One side of a tilting camera runs in a ball bearing, and the camera's two leads must pass along the same axis; their plugs need a clear round way of 4.2 mm. Measured outward from the camera's side face, the bearing lies from 1.86 to 4.86 mm. It is 6 mm in the bore and 10 outside, and its outer ring begins at 8.1 mm diameter. The camera's ABS hub has a plain hole of 5.52 mm, about 3 mm deep. A cover stands 7.5 mm out, and the leads bend in front of it. The camera weighs less than 20 g, so running loads are tiny, but the joint must hold without adhesive and the parts are pressed together. 50,000 are needed a year.

With a 4.2 mm bore inside a 6 mm bearing, only 0.9 mm of wall is left. Moulded plastic that thin would give under the press fit and wouldn't hold the bearing's size, so I turn it from free-cutting brass C360.

The body is turned to 6 mm +0.001 to +0.009 (k6) for the bearing, and drawn at the middle of that, 6.005 mm. A plain 6 mm is the size of the bore and would give no press. A head, 7 mm by 0.5, rests on the bearing's inner ring and stays clear of the outer one. At the other end the shaft steps down to 5.6 mm for the last 3 mm, which gives 0.08 mm of press in the camera's hub. The step meets the camera's side and sets the bearing's distance, so no spacer is needed. The tip is knurled to grip the ABS, and a 0.3 mm chamfer starts it straight.

Overall it is 8.4 mm long. Every diameter is cut in one chucking, so bearing seat and tip share an axis. Tumbling afterwards takes off burrs that could cut the leads.

CAD program (FreeCAD, mm):

```python
"""Pivot. Its origin is under the head, and z runs inward to the tip; the camera's side face is at z = 4.86. The tip's knurl isn't drawn."""

from math import radians, tan
import FreeCAD as App
import Part
from FreeCAD import Vector

DRAFT = 0.7
SLOPE = tan(radians(DRAFT))
LEAD_IN = 0.3
CAMERA_W = 25.8
CAMERA_SPLIT = 4.5
HUB_X = 9.8
CAMERA_SIDE = CAMERA_W / 2 - SLOPE * CAMERA_SPLIT  # the camera's side face at the tilt axis, from the camera's middle; the pivot's step meets it
PIVOT_D, PIVOT_BORE, PIVOT_HEAD_D, PIVOT_HEAD_H, PIVOT_TIP_D = 6, 4.2, 7, 0.5, 5.6  # the plugs of the camera's leads pass the bore
PIVOT_SEAT = 14.7
PIVOT_RING_W = 3
SEAT_PRESS = 0.005  # over the bearing's bore: the middle of k6, +0.001 to +0.009
PIVOT_L, PIVOT_TIP_L = PIVOT_SEAT + PIVOT_RING_W - HUB_X, CAMERA_SIDE - HUB_X

r, tip, step = (PIVOT_D + SEAT_PRESS) / 2, PIVOT_TIP_D / 2, PIVOT_L - PIVOT_TIP_L
points = [
    (PIVOT_BORE / 2, -PIVOT_HEAD_H),
    (PIVOT_HEAD_D / 2, -PIVOT_HEAD_H),
    (PIVOT_HEAD_D / 2, 0),
    (r, 0),
    (r, step),
    (tip, step),
    (tip, PIVOT_L - LEAD_IN),
    (tip - LEAD_IN, PIVOT_L),
    (PIVOT_BORE / 2, PIVOT_L),
]
profile = Part.Face(Part.makePolygon([Vector(x, 0, z) for x, z in points + points[:1]]))
pivot = profile.revolve(Vector(0, 0, 0), Vector(0, 0, 1), 360)

result = pivot
Part.show(result)
```
